- Keeps a top corner of a robot's cage square, where a post meets the cross tube above it.
- Both members are 25.4 mm square aluminium tubes with 1.6 mm walls, flush on the face that the part lies on. Datum: the crossing of their centre lines.
- The cross tube has 4.1 mm holes at 0, 25.4 and 50.8 mm towards the robot's middle.
- The post has the same holes at 25.4, 38.1, 50.8 and 63.5 mm downward.
- Nothing may stand above the cross tube or outside the post, where other parts pass.
- Load: 19 N m at the corner, from a stack leaning sideways on the top frame in a hard stop; one part may have to take it alone.
- It is needed at both left and right corners. Twelve a year.

The moment tries to open and close the corner, so the part works in its own plane and a flat plate is enough. It is an L laser-cut from 2 mm 5052 sheet, with legs as wide as the tubes. Turned over, it fits the opposite corner.

At the root of a leg the stress is 19,000/(2 x 25.4²/6) = 88 MPa, against a yield of about 190. A 12 mm radius in the inner corner keeps the stress from peaking there.

The legs are as long as their rivets require: 63.5 mm along the cross tube and 70 mm down the post. The four rivets in the post are spread over 38 mm, so the outermost carries about 450 N. A 4 mm aluminium rivet takes roughly 1,000 N in shear. The outer edges end flush with the tubes.

The part in build123d (millimetres):

```python
"""Top frame gusset."""

from build123d import *

INCH = 25.4
X, Y, Z = Vector(1, 0, 0), Vector(0, 1, 0), Vector(0, 0, 1)
BASE = (Align.CENTER, Align.CENTER, Align.MIN)
RIVET_HOLE = 4.1
TUBE = INCH
GUSSET = 2.0
HALF = TUBE / 2
RAIL_Y = 292.0  # from the robot's middle to the centre line of the cage's side rail
INNER = RAIL_Y - HALF
POST_Y = INNER - HALF
FRAME_RIVETS_Y, FRAME_RIVETS_Z, FRAME_LEG = [POST_Y - k * INCH for k in range(3)], [k * HALF for k in range(2, 6)], 70.0


def along(point, way, x=None):
    """A place whose z runs along way."""
    way = Vector(way).normalized()
    return Plane(Vector(point), x_dir=x or (X if abs(way.X) < 0.5 else Z if abs(way.Z) < 0.5 else Y), z_dir=way).location


def boss(points, way, d, length, mode=Mode.ADD):
    with Locations(*[along(p, way) for p in points]):
        Cylinder(d / 2, length, align=BASE, mode=mode)


def drill(points, way, d, depth):
    boss(points, way, d, depth, Mode.SUBTRACT)


def shaped(points, plane=Plane.XY, radius=0.0):
    """A sketch through points (u, v) or (u, v, corner radius)."""
    if sum(a[0] * b[1] - a[1] * b[0] for a, b in zip(points, [*points[1:], points[0]])) < 0:
        points = points[::-1]
    with BuildSketch(plane) as outline:
        Polygon(*[p[:2] for p in points], align=None)
        for p in points:
            if r := p[2] if len(p) > 2 else radius:
                fillet(outline.vertices().sort_by_distance((*p[:2], 0))[0], r)
    return outline.sketch


def plate(points, thickness, holes=(), radius=0.0):
    """A flat piece about z = 0 with its holes (u, v, diameter)."""
    extrude(shaped(points, radius=radius), thickness / 2, both=True)
    for d in {h[2] for h in holes}:
        drill([(u, v, -thickness / 2) for u, v, size in holes if size == d], Z, d, thickness)


TOP_FRAME_HOLES = [(y - POST_Y, 0) for y in FRAME_RIVETS_Y] + [(0, -z) for z in FRAME_RIVETS_Z]
STEM = 2.5 * INCH
points = [(HALF, -FRAME_LEG), (HALF, HALF), (-STEM, HALF), (-STEM, -HALF), (-HALF, -HALF, 12), (-HALF, -FRAME_LEG)]
rivets = TOP_FRAME_HOLES
screws = ()
radius = 1.5

with BuildPart() as sheet:
    plate(points, GUSSET, [(*p, RIVET_HOLE) for p in rivets] + list(screws), radius)

result = sheet.part
```
